A servo motor needs a lid over its resolver and wiring. It comes off whenever the resolver is set or replaced.

It closes a flat aluminium face, 85 mm square with its corners on a 105 mm circle. Measured from the centre, M4 threads lie at (±36, ±18). A rubber ring, 67 inside and 74.4 outside, stands 0.4 mm proud of that face and must be pressed level with it all round. Nothing inside touches the lid.

The lid must be earthed through the face it sits on. Dust and splashing water reach it, and screw heads may not stand out behind. Make 500 a year without a dedicated tool.

A flat plate does the whole job, so this is 5052-H32 sheet, laser-cut without a tool. It follows the outline of the face below, which leaves no ledge at the joint.

The thickness is 4 mm. The countersink for an M4 head is about 2.2 mm deep, which leaves nearly 1.8 mm of metal under it to press the rubber ring down. The four holes are 4.5 mm, with 90-degree countersinks that bring the heads flush.

The plate is painted against the surroundings. Its seat and countersinks stay bare, so it is earthed by metal contact as soon as the screws are tight.

CAD program (FreeCAD, mm):

```python
"""Rear cover."""

import FreeCAD as App
import Part
from FreeCAD import Vector

BODY = 85  # across the flats
CORNER_D = 105  # over the corners, at the rear
COVER_T = 4
CLEARANCE = {3: 3.4, 4: 4.5, 5: 5.5}
COVER_SCREW_SPAN_X, COVER_SCREW_SPAN_Y = 72, 36


def corners(across, high):
    return [(i * across / 2, j * high / 2) for i, j in ((1, 1), (-1, 1), (-1, -1), (1, -1))]


COVER_SCREWS = corners(COVER_SCREW_SPAN_X, COVER_SCREW_SPAN_Y)


def body(length):
    block = Part.makeBox(BODY, BODY, length, Vector(-BODY / 2, -BODY / 2, 0))
    return block.common(Part.makeCylinder(CORNER_D / 2, length))


def countersunk_head(size):
    return 2.24 * size  # ISO 10642


cover = body(COVER_T)
head_r = countersunk_head(4) / 2
for x, y in COVER_SCREWS:
    cover = cover.cut(Part.makeCylinder(CLEARANCE[4] / 2, COVER_T, Vector(x, y, 0)))
    # 90 degree countersink: as deep as its radius
    cover = cover.cut(Part.makeCone(head_r, 0, head_r, Vector(x, y, COVER_T), Vector(0, 0, -1)))

result = cover
Part.show(result)
```
